A quadcopter releases a fishing line from a swinging jaw. This part holds the jaw and its servo, and must keep the line from slipping off while the jaw is shut. Origin: jaw pin's centre; y along the pin, z up, door side -x.

- Jaw: 4 mm thick, on a 2 x 8 mm pin. Shut, its tip is at x -7, z -2.3, with a 50° ramp falling inward; it opens downward by 72°.
- Pull: 15 N down at x -3.2, plus 5 N on the pin from the crank.
- Floor plate below: top z -0.9; window x -7.4 to 3.7, y ±4.4, running on to x 8.3 within y ±2.4 for the open jaw. Two lugs on the plate, at x ±1 and y 4.4 to 6 on either side, top z 0.5, locate this part and stop the loose pin's ends.
- Supports above end at z 1.7: 2 mm screws at (0.3, -41), (3.8, 13.3); a 2.5 mm screw at (-3.5, 7.6).
- Servo: 12.2 wide, shaft at x -1.35, z 11, along y; case bottom z 4.9; ears y -17.3 to -14.8, reaching down to z 0.1. A fork from above takes the upper ear and ends at z 27.8, 0.1 mm over the case, which keeps the servo down.
- A sliding bolt passes beyond x 6.5.
- Salt water and bait. 5,000 yearly.

The line's pull should reach a support by the shortest way. A lug beside the jaw sits under the support at (-3.5, 7.6), less than 8 mm from the line, and is clamped between it and the floor plate.

Two cheeks, each 2 mm thick, stand 0.2 mm clear of the jaw. The 8 mm pin bears on 1.8 mm of each, so at most 20 N on it spreads over 2 x 2 x 1.8 = 7.2 mm², or 2.8 MPa. The 2.1 mm pin hole is drilled through both cheeks at once, so it is in line. Acetal suits this: it is slippery, springy and hardly swells in water.

The cheeks run on into a nose that closes over the shut jaw's tip on both sides and, with 0.1 mm to spare, from above. Its roof follows the 50° ramp, so the line is held in a closed eye.

Two side walls and two ribs cradle the servo. Its lower ear drops between the ribs, which fixes it along the shaft.

The part in build123d (millimetres):

```python
"""Hook case. It lies on the floor plate, here called the sill: a cradle for the servo, and two cheeks for the jaw's pin, which end in a pocket for the finger's tip.

The origin is the craft's, so the jaw pin's centre is at (20.5, 0, 13.5); the axes point as in the brief.
"""

from math import cos, radians, sin, tan
from build123d import *

FINE_DRAFT = 0.75
LEAST_DRAFT = 0.6
RIB = 1.2
PLAY = 0.2
BOSS = 5
CLEAR = 2.8
SMALL_CLEAR = 2.2
MOUTH_Z = 11
HINGE_X = -35.8
DOOR_W = 50
SILL_X, SILL_T, HOOD_WALL = HINGE_X + DOOR_W - 1.5, 1.6, 1.2
SILL_TOP = MOUTH_Z + SILL_T
LATCH_ROOM, HOOK_ROOM = (SILL_X - PLAY, -110, -60.7), (9.8, -35, 10)  # the walled spaces round another servo and round this one: from x, from y, to y
HOOD_SCREWS = [(20.9, -63.2), (17, 7.6)]
POST_D = 5.5
BOLT_X = (17.6, 29.8)
BOLT_SPINE = 27
SERVO_W = 12.2
SERVO_UP = 6.8
SERVO_AXIS = 6.1
SERVO_EAR_T = 2.5
HORN_R = 6.5
HORN_TOP = 15
JAW_X = 20.5
JAW_Z = 13.5
JAW_T = 4
JAW_LEAN = 29
JAW_SWING = 72
TIP_X, TIP_Z, TIP_LAND, TIP_RAMP = 13.5, 11.2, 0.5, 50  # the finger turns up on a ramp, which slopes down by 22 degrees when the jaw is open
POCKET_LIP, POCKET_END, POCKET_LOW, POCKET_PLAY = 14.8, 15.3, 9.2, 0.1  # the case's nose closes over the tip and down both its sides
DOWEL_D = 2
CRANK_CENTRES = HORN_R / sin(radians(JAW_SWING / 2))
HOOK_SERVO = (JAW_X - CRANK_CENTRES * sin(radians(JAW_SWING / 2 - JAW_LEAN)), -JAW_T / 2 - 0.3 - HORN_TOP, JAW_Z + CRANK_CENTRES * cos(radians(JAW_SWING / 2 - JAW_LEAN)))
CHEEK_X, CHEEK_Y, CHEEK_T, CHEEK_TOP, CHEEK_BOSS = (TIP_X - PLAY, 24), JAW_T / 2 + PLAY, 2, 15.2, 4.3
HOOK_FLOOR, HOOK_WALL, HOOK_WALL_TOP = SILL_TOP + 1.4, 1.2, 28
HOOK_SCREWS = [(20.8, -41), (24.3, 13.3)]


def rectangle(x0, x1, y0, y1, r=0):
    return [(x0, y0, r), (x1, y0, r), (x1, y1, r), (x0, y1, r)]


def outline(corners, z=0, inset=0):
    """A plan through corners (x, y, radius) at height z, drawn in by inset."""
    area = sum(a[0] * b[1] - b[0] * a[1] for a, b in zip(corners, corners[1:] + corners[:1]))
    with BuildSketch() as plan:
        Polygon(*[c[:2] for c in corners[::1 if area > 0 else -1]], align=None)
        for x, y, r in corners:
            if r:
                fillet(plan.vertices().sort_by_distance((x, y, 0))[0], r)
        if inset:
            offset(amount=-inset, kind=Kind.INTERSECTION)
    return Pos(0, 0, z) * plan.sketch


def block(x0, x1, y0, y1, root, tip, draft=FINE_DRAFT, mode=Mode.ADD):
    """A rib, pad or pocket that narrows from the height root to the height tip."""
    extrude(outline(rectangle(x0, x1, y0, y1), root), amount=tip - root, taper=draft, mode=mode)


def round_post(places, d, root, tip, draft=FINE_DRAFT, mode=Mode.ADD):
    """Bosses, pegs or bores of diameter d at the height tip, wider toward the height root."""
    height = abs(tip - root)
    with Locations(*[Location((x, y, (root + tip) / 2), (180 * (tip < root), 0, 0)) for x, y in places]):
        if draft:
            Cone(d / 2 + height * tan(radians(draft)), d / 2, height, mode=mode)
        else:
            Cylinder(d / 2, height, mode=mode)


def bore(places, d, z0, z1):
    round_post(places, d, z0, z1, 0, Mode.SUBTRACT)


def rod_y(x, z, d, y0, y1, mode=Mode.ADD):
    with Locations(Location((x, (y0 + y1) / 2, z), (90, 0, 0))):
        Cylinder(d / 2, abs(y1 - y0), mode=mode)


def across_y(points, y0, y1, mode=Mode.ADD):
    """A section (x, z) carried from y0 to y1."""
    with BuildSketch(Plane.XZ.offset(-y1)) as section:
        Polygon(*points, align=None)
    extrude(section.sketch, amount=y1 - y0, dir=(0, -1, 0), mode=mode)


APRON = HOOK_ROOM[0] + PLAY, HOOK_ROOM[1] + PLAY, HOOK_ROOM[2] - PLAY  # the floor plate is wider under this servo: from x, from y, to y
ROOFS = ((LATCH_ROOM[2] - PLAY - HOOD_WALL, APRON[1] + HOOD_WALL), (APRON[2] - HOOD_WALL, 110))  # the cover's roofs before and behind this servo: from y, to y

x, ear, z = HOOK_SERVO
side, edge, bed = SERVO_W / 2 + 0.05, BOLT_SPINE - 0.3, z - SERVO_AXIS - 0.05
left, tab, front = x - side - HOOK_WALL - PLAY, BOLT_X[0] + PLAY, ROOFS[0][1] + PLAY
first, last, way, outer = HOOK_SCREWS[0][1] - 2.8, HOOK_SCREWS[1][1] + 2.8, DOWEL_D / 2 + PLAY, CHEEK_Y + CHEEK_T
plan = [(left, front, 0), (tab, front, 0), (tab, first, 1), (edge, first, 1), (edge, last, 1), (JAW_X + way, last, 1), (JAW_X + way, outer, 0), (left, outer, 0)]
over_tip, slope = TIP_Z + POCKET_PLAY, tan(radians(TIP_RAMP))
knee = TIP_X + TIP_LAND + POCKET_PLAY / 2
low = over_tip - (POCKET_LIP - knee) * slope
lip = [(CHEEK_X[0], over_tip), (knee, over_tip), (POCKET_LIP, low), (POCKET_END, low + (POCKET_END - POCKET_LIP) / slope)]
with BuildPart() as case:
    extrude(outline(plan, SILL_TOP), amount=HOOK_FLOOR - SILL_TOP)
    extrude(outline([(JAW_X + way, outer, 0), (edge, outer, 0), *plan[4:6]], HOOK_FLOOR), amount=CHEEK_TOP - HOOK_FLOOR)  # carries the load to the near screw
    round_post(HOOK_SCREWS[:1], BOSS, HOOK_FLOOR, CHEEK_TOP)
    post_x, post_y = HOOD_SCREWS[1]  # a lug under the nearest support takes the line's pull straight up
    extrude(outline(rectangle(post_x - POST_D / 2, JAW_X - way, CHEEK_Y + 0.5, post_y + POST_D / 2, 0.5), SILL_TOP), amount=CHEEK_TOP - SILL_TOP)
    bore([(post_x, post_y)], CLEAR, SILL_TOP, CHEEK_TOP)
    block(JAW_X - way, JAW_X + way, -outer - 2, last, SILL_TOP, HOOK_FLOOR, 0, Mode.SUBTRACT)  # the pin's way in
    block(left, left + 2, ear + SERVO_UP - 1, outer, HOOK_FLOOR, CHEEK_TOP, 0)  # a beam ties both cheeks to the cradle
    for s in (1, -1):
        block(x + s * side, x + s * (side + HOOK_WALL + PLAY), ear - 9, ear + SERVO_UP, HOOK_FLOOR, HOOK_WALL_TOP, LEAST_DRAFT)
        y0, y1 = sorted((s * CHEEK_Y, s * outer))
        block(*CHEEK_X, y0, y1, MOUTH_Z, SILL_TOP, 0)
        block(left, edge, y0, y1, SILL_TOP, CHEEK_TOP, 0)
        rod_y(JAW_X, JAW_Z, CHEEK_BOSS, y0, y1)
        block(CHEEK_X[0], POCKET_END, y0, y1, MOUTH_Z, POCKET_LOW, 0)
    for y in (ear - 0.05 - RIB, ear + SERVO_EAR_T + 0.05):  # the servo rests on these, with its lower ear between them
        block(x - side - 0.5, x + side + 0.5, y, y + RIB, HOOK_FLOOR, bed)
    block(x - side, x + side, ear - 0.05, ear + SERVO_EAR_T + 0.05, SILL_TOP, HOOK_FLOOR, 0, Mode.SUBTRACT)
    block(POCKET_END, edge, -CHEEK_Y, CHEEK_Y, SILL_TOP, HOOK_FLOOR, 0, Mode.SUBTRACT)
    across_y(lip + [(POCKET_END, SILL_TOP), (CHEEK_X[0], SILL_TOP)], -CHEEK_Y, CHEEK_Y)  # the pocket's roof comes down over the ramp, and the line stops at its end
    rod_y(JAW_X, JAW_Z, DOWEL_D + 0.1, -outer, outer, Mode.SUBTRACT)
    bore(HOOK_SCREWS, SMALL_CLEAR, SILL_TOP, CHEEK_TOP)

result = case.part
```
